A display machine's equipment plate stands a little above the sheet-metal top of its base. Six of these parts carry it, one at each fixing point.

- Above: a 6 mm plate, countersunk for an M6 x 20 screw. At the front it ends in tabs of 9 mm radius about the screw.
- Below: a 1.2 mm steel sheet with an M6 nut, 4 mm high, clinched into an 8.7 mm hole from beneath; its shank ends 0.3 mm below the sheet's top. A 2 mm upright rib supports the sheet; its faces lie 6.5 and 8.5 mm from the screw's axis.
- Other screw heads hang 6 mm down from the plate and must not touch the sheet.
- Load: about 30 kg shared by the six, and some 5 kN of clamping force from each screw.
- Use is indoors, and the front ones can be seen.

Thirty are needed a year.

The height has two limits. It must exceed the 6 mm screw heads, and the screw must still fill its nut: 20 − 6 − 1.2 − 4 = 8.8 mm at most. I take 8 mm, which leaves 2 mm under the heads.

The diameter is 18 mm, the same as the plate's tabs. With a 0.5 mm chamfer the flat face reaches 8.5 mm from the axis, so it bears over the whole thickness of the rib and not only on thin sheet. The hole is 6.6 mm, clear of the M6 screw. The lower face bears only outside the nut's 8.7 mm hole, on π/4 × (17² − 8.7²) = 168 mm², and 5 kN presses on it with 30 MPa.

It is a plain ring, turned from stainless bar. Passivated, it needs no coat that could be crushed or chipped where it shows.

The model, in build123d:

```python
"""Standoff."""

from build123d import *

Z = Vector(0, 0, 1)
CLEAR = {3: 3.4, 4: 4.5, 5: 5.5, 6: 6.6}
LEAD_IN = 0.5
STANDOFF_D, STANDOFF_H = 18, 8


def rods(points, way, d, length, mode=Mode.ADD):
    """A cylinder from each point along way."""
    with Locations(*[Plane(p, z_dir=way) for p in points]):
        Cylinder(d / 2, length, align=(Align.CENTER, Align.CENTER, Align.MIN), mode=mode)


def holes(points, way, d, depth):
    rods(points, way, d, depth, Mode.SUBTRACT)


with BuildPart() as standoff:
    rods([(0, 0, 0)], Z, STANDOFF_D, STANDOFF_H)
    chamfer(standoff.edges().filter_by(GeomType.CIRCLE), LEAD_IN)
    holes([(0, 0, 0)], Z, CLEAR[6], STANDOFF_H)

result = standoff.part
```
